Between the folding joint of a drone's arm and its motor pod runs a straight member. Distances are from its inner end.

1. The joint's socket has a 35.2 mm bore and covers the first 64 mm, with a glue gap. An M4 bolt crosses it at 56.5 mm.
2. The pod clamps on a 35 mm diameter from 284 mm to 328 mm. Another M4 bolt crosses it upright at 302 mm, turned 15° anticlockwise about the axis from the first, seen from the outer end. This pair of bolts sets the rotor upright.
3. Two 4 mm power leads and a 2.5 mm signal lead pass inside.
4. The rotor's axis is at 380 mm and pulls upward with up to 150 N.
5. Weight counts, as it flies.
6. The maker does no carbon-fibre work.

It works in mud and chemical mist. 6,000 are needed a year.

Bending with a cable way inside asks for a round tube, and carbon is ruled out. I take 6061-T6, 35 mm outside with a 1.5 mm wall, sawn to 328 mm and anodised. It weighs about 140 g.

The weakest section is at the inner bolt hole, which lies close to the most stressed fibres. The moment there is 150 N × 323.5 mm = 48.5 N m. With the hole taken out, the section modulus is about 1,070 mm³, so the stress is 45 MPa, well below the alloy's yield. Beyond the socket the rotor end rises about 1 mm under the full 150 N.

Both cross holes are 4.1 mm, close on their M4 bolts, because slack there would tilt the rotor. They are drilled in one jig, so the 15° between them comes from the jig and not from two settings. The ends stay plain outside: the socket and the clamp do the rest. Inside, sharp sawn edges and the drill's burrs would let vibration chafe the power leads through to the metal. So the inner edge of each end is rounded by 0.5 mm, which leaves 1 mm of the wall flat, and the burrs inside both holes are taken off. Both are done before anodising.

CAD program (build123d, mm):

```python
"""Outer tube."""

from build123d import *

CUT = Mode.SUBTRACT
CLOCK_HOLE_D = 4.1  # close on an M4 bolt that clocks a fitting on its tube
ROTOR_R = 814
OUTER_D = 35
TUBE_WALL = 1.5
TUBE_EDGE_R = 0.5  # on the inner edge of each end, so that it doesn't chafe the leads
FOLD_R = 418
FOLD_LEAN = 15
KNUCKLE_FLOOR = 16
LOCK_PITCH = 2
LOCK_TURNS = 8
SLEEVE_TO = 53
KNUCKLE_BOLT_X = SLEEVE_TO + LOCK_PITCH * LOCK_TURNS + 3.5
POD_TUBE_END = -52
POD_BOLT_X = -78


def tube(diameter, wall, length):
    """A length of tube along x from 0."""
    with BuildPart() as p:
        with BuildSketch(Plane.YZ):
            Circle(diameter / 2)
            Circle(diameter / 2 - wall, mode=CUT)
        extrude(amount=length)
    return p.part


OUTER_L = ROTOR_R + POD_TUBE_END - FOLD_R - KNUCKLE_FLOOR
LEAN = Rot(-FOLD_LEAN, 0, 0)
OUTER_HOLES = [Pos(KNUCKLE_BOLT_X - KNUCKLE_FLOOR, 0, 0), Pos(OUTER_L + POD_BOLT_X - POD_TUBE_END, 0, 0) * LEAN.inverse()]  # the knuckle's bolt and the pod's

with BuildPart() as p:
    add(tube(OUTER_D, TUBE_WALL, OUTER_L))
    fillet(p.edges().filter_by(GeomType.CIRCLE).group_by(SortBy.RADIUS)[0], TUBE_EDGE_R)
    with Locations(*OUTER_HOLES):  # deburred inside before anodising
        Cylinder(CLOCK_HOLE_D / 2, 2 * OUTER_D, mode=CUT)

result = p.part
```
